Design the first length of a robot's upper arm. Distances run along it from the shoulder's axis.

At the shoulder end, a housing's spigot, 53.9 mm in diameter, reaches from 36 to 76 and is bonded in. Four radial M4 countersunk screws at 50.5 go through it into the motor's mount. The 42 mm motor runs inside to 216.

The next tube slides over yours from 200 to 240 with a 60 mm bore, which narrows to 59 beyond. Four radial M5 screws at 231 hold it.

A circuit board, 96 × 34 mm, must be carried at 267.5 on two M3 standoffs, 10 mm high and 40 mm apart. Fitters have to reach it from the side while the next tube is off.

Bending at the shoulder is 136 N m, or 250 when the drive stalls. Outdoor use; 60 a year.

The two neighbours set 54 mm inside at one end and 60 mm outside at the other, so the question is whether a 3 mm wall is enough. At 250 N m it sees 250 / 7.29 cm³ = 34 MPa, and roughly three times that at the edge of a screw hole. 6061-T6 bears it.

The piece is turned from thick tube. The bore is 53 mm along the motor. From 222 to 240 it narrows to 48 mm, which gives the M5 screws 6 mm of thread.

Beyond 240 the mill leaves only a tongue, up to 4.3 mm thick and 57 mm long, with two M3 threads for the standoffs. The board then stands in the open from 240 on, but its first 20.5 mm lie inside the 48 mm bore. The four supply and CAN plugs sit there, where nobody reaches them from the side. So all four are plugged in with the board drawn out by 30 mm, to start at 249.5, before it slides back over its standoffs and is screwed down. Its corners pass the bore with 1.3 mm to spare. To unplug them, its two screws are undone first. The harness's designer is asked for the slack: 30 mm in the supply and CAN leads from the shoulder, and 150 mm in the two that go on into the next tube, as that tube must stand back from 200 to beyond the drawn-out board's end at 345.5. All of it then lies folded over the board. The tongue's outside is turned to 58.6 mm, so the next tube's 59 mm bore slides over it.

The part in CadQuery (millimetres):

```python
"""Lower tube. z runs along its middle, from the shoulder's axis toward the elbow."""

import math
import cadquery as cq

BIG = dict(adapter_screw_x=50.5, socket_x=36, spigot_l=40)
ADAPTER_M = 4
LOWER_TUBE_D = 60
LOWER_SEAT = 54
SPLICE = 200
SPLICE_L = 40
SPLICE_SCREW = 231
SPLICE_BORE = 48
DRIVER_HOLES = ((-20, 0), (20, 0))
UPPER_BOARD_X, UPPER_TONGUE, UPPER_TONGUE_END = 267.5, 25, 297  # a tongue's flat is measured from its tube's axis
CLEARANCE = {3: 3.4, 4: 4.5, 5: 5.5, 6: 6.6, 8: 9, 10: 11}
FLAT_HEAD = 2.24  # ISO 10642, times the thread
PLAY = 0.04


def polar(r, degrees):
    return r * math.cos(math.radians(degrees)), r * math.sin(math.radians(degrees))


def radial(r, z, angle):
    return cq.Workplane(cq.Plane(origin=(*polar(r, angle), z), xDir=(0, 0, 1), normal=(*polar(1, angle), 0)))


def tongue(d, flat, z0, z1):
    """What is left of a circle beyond x = flat."""
    y = math.sqrt((d / 2) ** 2 - flat**2)
    return (
        cq.Workplane("XY", origin=(0, 0, z0))
        .moveTo(flat, -y)
        .threePointArc((d / 2, 0), (flat, y))
        .close()
        .extrude(z1 - z0)
    )


start, end, d, boss = BIG["socket_x"], SPLICE + SPLICE_L, LOWER_TUBE_D - PLAY, SPLICE_SCREW - 9
seat_end = start + BIG["spigot_l"] + 2

tube = (
    cq.Workplane("XZ")
    .polyline([
        (LOWER_SEAT / 2, start + 0.5),
        (LOWER_SEAT / 2 + 0.5, start),
        (d / 2, start),
        (d / 2, end - 0.7),
        (d / 2 - 0.7, end),
        (SPLICE_BORE / 2, end),
        (SPLICE_BORE / 2, boss),
        ((LOWER_SEAT - 1) / 2, boss),
        ((LOWER_SEAT - 1) / 2, seat_end),
        (LOWER_SEAT / 2, seat_end),
    ])
    .close()
    .revolve(360, (0, 0, 0), (0, 1, 0))
)

for angle in (0, 90, 180, 270):
    # Clearance holes for ISO 10642 screws.
    tube = tube.copyWorkplane(radial(LOWER_TUBE_D / 2, BIG["adapter_screw_x"], angle)).cskHole(
        CLEARANCE[ADAPTER_M], FLAT_HEAD * ADAPTER_M, 90, depth=5
    )
    tube = tube.copyWorkplane(radial(d / 2, SPLICE_SCREW, angle)).hole(5, depth=8)

# carries the driver board, which is plugged up 30 mm further out and then slid home
tube = tube.union(tongue(d - 1.4, UPPER_TONGUE, end, UPPER_TONGUE_END))
tube = (
    tube.copyWorkplane(cq.Workplane("YZ", origin=(LOWER_TUBE_D / 2, 0, UPPER_BOARD_X)))
    .pushPoints([(0, x) for x, _ in DRIVER_HOLES])
    .hole(3, depth=6)
)

result = tube
```
